This spacer surrounds a bend-sensing film on the back of a thumb, keeping it centred and letting it shift lengthwise while two thin skins, cut to the spacer's own outline, are bonded to its faces. The film is 6.4 mm wide and 0.4 mm thick; it enters at the spacer's rear end and stops 60 mm along, with an end rounded to 4 mm radius. The assembly slides in a fabric channel 13.5 mm wide, open at both ends, which starts over the boot and ends about 44 mm from the rear end, so that the tip stands some 18 mm out of it. The assembly is held by a boot over its first 14 mm, and is bent in place by 7° away from the thumb at 21 mm (radius 60 mm) and 6° toward it at 45 mm (radius 80 mm). Sweat must not reach the film, and 200 spacers are needed a year.

The film needs a pocket that guides it without gripping it. A single slotted layer of 0.5 mm silicone sheet gives 0.1 mm of room over its thickness. The slot is 6.6 mm wide, so there is 0.1 mm on each side too.

At 10.5 mm overall, each leg is (10.5 - 6.6)/2 = 1.95 mm wide. The slot's rounded end follows the film and stops 1.9 mm short of the tip, which puts the length at 62 mm. The front corners are cut off by 2.5 mm so that the tip does not catch in the channel. Even there about 2 mm of silicone remains, so the bonded edge is nowhere narrower than 1.9 mm.

The slot runs out at the rear, where the film enters and the boot later closes it. The sheet is cut flat, and the gentle bends in the channel need no forming.

The model, in build123d:

```python
"""Thumb border: the spacer, cut flat but drawn bent, as it is worn.
The origin is the middle of its front end, with x forward and z away from the thumb.
STRIP_FROM, STRIP_ENDS, FILM_FROM and the places of the bends count from a point in the boot, 11 behind the spacer's rear end."""

import math
from build123d import *

STRIP_WIDE, LAYER, STRIP_TIP = 10.5, 0.5, 2.5
STRIP_THICK, LAYERS = 3 * LAYER, {"backing": -LAYER, "border": 0, "cover": LAYER}  # the height of each layer's middle
STRIP_FROM, FINGER_STRIP, THUMB_STRIP = 11, 84, 62  # the laminate starts 14 inside the boot
STRIP_ENDS = {"index": STRIP_FROM + FINGER_STRIP, "middle": STRIP_FROM + FINGER_STRIP, "thumb": STRIP_FROM + THUMB_STRIP}
FILM_WIDE, FILM_THICK, FILM_FROM, FILM_END_R, FILM_SEAL, FILM_PLAY = 6.4, 0.4, 5, 4, 2, 0.1
STRIP_BENDS = {"index": [(45, 45, -5, 140), (74, -50, 16, 25)],
               "middle": [(38, 5, 5, 65), (58.5, -33, 34, 20), (77, 30, -12, 25)],
               "thumb": [(32, 0, -7, 60), (56, 0, 6, 80)]}


def steps(start, end, step):
    count = max(round((end - start) / step), 2)
    return [start + (end - start) * k / count for k in range(count + 1)]


def bent(bends, x, y=0):
    """Where the point x, y of a flat tape lies once it is bent, and how it is turned there. Each bend rolls it round a cylinder, which stretches nothing."""
    place = Location()
    for middle, skew, angle, radius in bends:
        long, over = radius * math.radians(abs(angle)), math.copysign(radius, angle)
        start = Pos(middle, 0) * Rot(0, 0, skew) * Pos(-long / 2, 0)
        share = min(max((start.inverse() * Pos(x, y)).position.X / long, 0), 1)
        place *= start * Pos(0, 0, -over) * Rot(0, angle * share, 0) * Pos(-long * share, 0, over) * start.inverse()
    return place * Pos(x, y)


def ribbon(bends, span, wide, thick, height=0, step=2):
    """One layer of a bent tape, with its middle at that height, in the frame of its front end."""
    end, sections = bent(bends, span[1]).inverse(), []
    for x in steps(*span, step):
        across = [end * bent(bends, x, y) for y in steps(-wide / 2, wide / 2, wide / 4)]
        lower, upper = ([(place * Pos(0, 0, height + side * thick / 2)).position for place in across] for side in (-1, 1))
        faces = [Edge.make_spline(points, parameters=list(range(len(points)))) for points in (lower, upper[::-1])]
        sections.append(Wire([faces[0], Edge.make_line(lower[-1], upper[-1]), faces[1], Edge.make_line(upper[0], lower[0])]))
    return Solid.make_loft(sections)


def film(digit, play=0, thick=FILM_THICK):
    """Bend element: carbon ink on polyester, with a rounded end; its root runs back through the boot."""
    with BuildPart() as part:
        add(ribbon(STRIP_BENDS[digit], (FILM_FROM, STRIP_ENDS[digit]), FILM_WIDE + 2 * play, thick))
        with BuildSketch():
            with Locations((-FILM_SEAL - FILM_END_R, 0)):
                Rectangle(STRIP_WIDE, STRIP_WIDE, align=(Align.MIN, Align.CENTER))
                Circle(FILM_END_R + play, mode=Mode.SUBTRACT)
        extrude(amount=STRIP_THICK, both=True, mode=Mode.SUBTRACT)
    return part.part


digit = "thumb"
name = "border"

with BuildPart() as part:
    add(ribbon(STRIP_BENDS[digit], (STRIP_FROM, STRIP_ENDS[digit]), STRIP_WIDE, LAYER, LAYERS[name]))
    for side in (-1, 1):
        split(bisect_by=Plane((-STRIP_TIP, side * STRIP_WIDE / 2, 0), z_dir=(-1, -side, 0)))
    if name == "border":
        add(film(digit, FILM_PLAY, 2 * LAYER), mode=Mode.SUBTRACT)

result = part.part
```
